Your part is the rocking valve that drives a suction pool cleaner. It shuts two passages in turn, about 6 strokes a second, moved by the water alone.

Measure from the pivot, a fixed 4 mm stainless pin. Two flat seats run down from it in a V, each 23 degrees off the middle plane and 6.3 mm from the pivot's centre. Each has a window 19 mm wide, from 3 to 38 mm down the seat. The side cheeks are 26.5 mm apart at the pivot and 25.8 mm at 45 mm below it. The chamber is open for 55 mm below the pivot.

A shut window carries 18 N at 0.3 bar. Sand passes through, with grit up to 3 mm, and the only lubricant is chlorinated water. It should rock through 24 degrees. Yearly need: 30,000.

It runs wet on steel in chlorine and sand, so I choose HDPE, moulded.

The seats are 46 degrees apart and the swing is 24, so the wedge's faces stand 11 degrees off its middle. Each face runs 41.5 mm down and is 24 mm wide, which laps the window by 3.5 mm at the end and 2.5 mm at each side.

The sides stand about 1 mm off the cheeks so that sand can pass. The hub, 26 mm long, centres it, with 0.4 mm of end play at its lower edge, where the cheeks are closest. The eye's play also lets it tilt, by 0.6 x 45 / 25.4 = 1.1 mm at the tip, where the gap is 0.9 mm. So the tip can brush a cheek, but the window's side stays lapped by 2.5 - 0.9 = 1.6 mm.

The eye is 4.6 mm on the 4 mm pin. It is drilled after moulding so that it bears on its whole length: 18 N / (4 x 25.4 mm) = 0.18 MPa. Near the pivot the faces stand 0.3 mm off the seat. The tip lands first, and suction draws the rest down within the eye's play.

Pockets from both sides leave 2.6 mm walls, which keeps it light and lets the walls cool evenly. A solid hub would be about 10 mm thick, take some (10 / 2.6)² = 15 times as long to cool and sink or hold voids round the eye. So the eye is cored from both sides, 4 mm wide at its ends and 3.7 mm in the middle, which leaves the drill 0.3 to 0.4 mm all round. The hub's walls are then up to about 4 mm thick. The thickest still takes some (4 / 2.6)² = 2.4 times as long to cool as the rest, so it sets the moulding time and may sink slightly.

The part in FreeCAD (millimetres):

```python
"""Flapper."""

import FreeCAD as App
import Part
from FreeCAD import Vector
from math import cos, radians, sin, sqrt, tan

CORE_DRAFT = 0.6
SLIP = 0.1  # play on each side of a seat that only locates
EASE = 0.3  # lead-in on small bores and pins
LEAN = 45
THROAT_W = 25.4
PIVOT_AT = 72
SEAT_R = 6.3
SEAT_ANGLE = 23
SWING = 24
FLAPPER_W, FLAPPER_FACE, FLAPPER_L, FLAPPER_WALL = 24, 41.5, 45, 2.6
FLAPPER_HUB_D, FLAPPER_BOSS_D, FLAPPER_LAND, FLAPPER_EDGE = 11, 8.6, 3, 0.6
PIN_D = 4
PIN_PLAY = 0.6
FLAPPER_END_PLAY = 0.4
ORIGIN, X, Z = Vector(0, 0, 0), Vector(1, 0, 0), Vector(0, 0, 1)


def slope(angle):
    return tan(radians(angle))


def flapper_outline(inset):
    """The side view, drawn in XY with the pivot at the origin."""
    half = radians(SEAT_ANGLE - SWING / 2)
    face = lambda down, out: Vector((out - inset) * cos(half) + down * sin(half), (out - inset) * sin(half) - down * cos(half), 0)
    # the heel stands off the seat by the eye's play: the tip lands first, and suction draws the rest down
    land = Vector(FLAPPER_LAND / 2, inset - FLAPPER_L, 0)
    tip = face(FLAPPER_FACE - inset, SEAT_R)
    heel = face(1, SEAT_R - PIN_PLAY / 2)

    # rounded corner at the tip
    back = (land - tip).normalize()
    up = (heel - tip).normalize()
    inward = (back + up).normalize()
    corner = back.getAngle(up) / 2
    reach = FLAPPER_EDGE / tan(corner)
    middle = tip + inward * (FLAPPER_EDGE / sin(corner) - FLAPPER_EDGE)
    start, end = tip + back * reach, tip + up * reach
    right = [(land, start), (start, middle, end)]

    if inset:
        # rounded corner between the side and the boss
        boss = FLAPPER_BOSS_D / 2
        normal = Vector(-up.y, up.x, 0)
        base = tip + normal * FLAPPER_EDGE
        along = base.dot(up)
        rise = -along - sqrt(along**2 - base.dot(base) + (boss + FLAPPER_EDGE) ** 2)
        center = base + up * rise
        to_boss = center * (-1 / center.Length)
        to_side = normal * -1
        side_end = center + to_side * FLAPPER_EDGE
        last = center + to_boss * FLAPPER_EDGE
        middle = center + (to_side + to_boss).normalize() * FLAPPER_EDGE
        right += [(end, side_end), (side_end, middle, last)]
        top = Vector(0, -boss, 0)
    else:
        last = heel
        right.append((end, last))
        top = Vector(0, FLAPPER_HUB_D / 2, 0)

    opposite = lambda p: Vector(-p.x, p.y, 0)
    left = [tuple(opposite(p) for p in reversed(run)) for run in reversed(right)]
    runs = [(opposite(land), land)] + right + [(last, top, opposite(last))] + left
    return Part.Wire([(Part.Arc if len(run) == 3 else Part.LineSegment)(*run).toShape() for run in runs])


def drafted(outline, length):
    """A prism on the outline that narrows along +z."""
    end = outline.makeOffset2D(-length * slope(CORE_DRAFT), 2).Wires[0]
    return Part.makeLoft([outline, end.translated(Z * length)], True, True)


FLAPPER_HUB_L = THROAT_W + 2 * (PIVOT_AT * cos(radians(LEAN)) - FLAPPER_BOSS_D / 2) * slope(CORE_DRAFT) - FLAPPER_END_PLAY


def flapper_moulding():
    """The wedge that rocks between the two seats, cored from both sides. The ends of its hub centre it between the cheeks."""
    pocket = drafted(flapper_outline(FLAPPER_WALL), (FLAPPER_W - FLAPPER_WALL) / 2)
    pocket = pocket.translated(Vector(0, 0, -FLAPPER_W / 2))
    floor = [e for e in pocket.Edges if e.CenterOfMass.z > -FLAPPER_WALL / 2 - 0.01]
    pocket = pocket.makeFillet(EASE, floor)

    wedge = drafted(flapper_outline(0), FLAPPER_W / 2)
    part = wedge.fuse(wedge.mirror(ORIGIN, Z)).removeSplitter()
    part = part.cut(pocket).cut(pocket.mirror(ORIGIN, Z))
    hub = Part.makeCylinder(FLAPPER_BOSS_D / 2 - 2 * SLIP, FLAPPER_HUB_L, Vector(0, 0, -FLAPPER_HUB_L / 2))
    return part.fuse(hub).removeSplitter()


def make_flapper():
    moulding, eye = flapper_moulding(), (PIN_D + PIN_PLAY) / 2
    # the eye is drilled straight, so that it bears on its whole length
    end = Vector(0, 0, -FLAPPER_HUB_L / 2)
    part = moulding.cut(Part.makeCylinder(eye, FLAPPER_HUB_L, end))
    countersink = Part.makeCone(eye + EASE, eye, EASE, end)
    part = part.cut(countersink).cut(countersink.mirror(ORIGIN, Z))
    # stand it up, with the pivot along Y
    return part.rotated(ORIGIN, X, 90)


result = make_flapper()
Part.show(result)
```
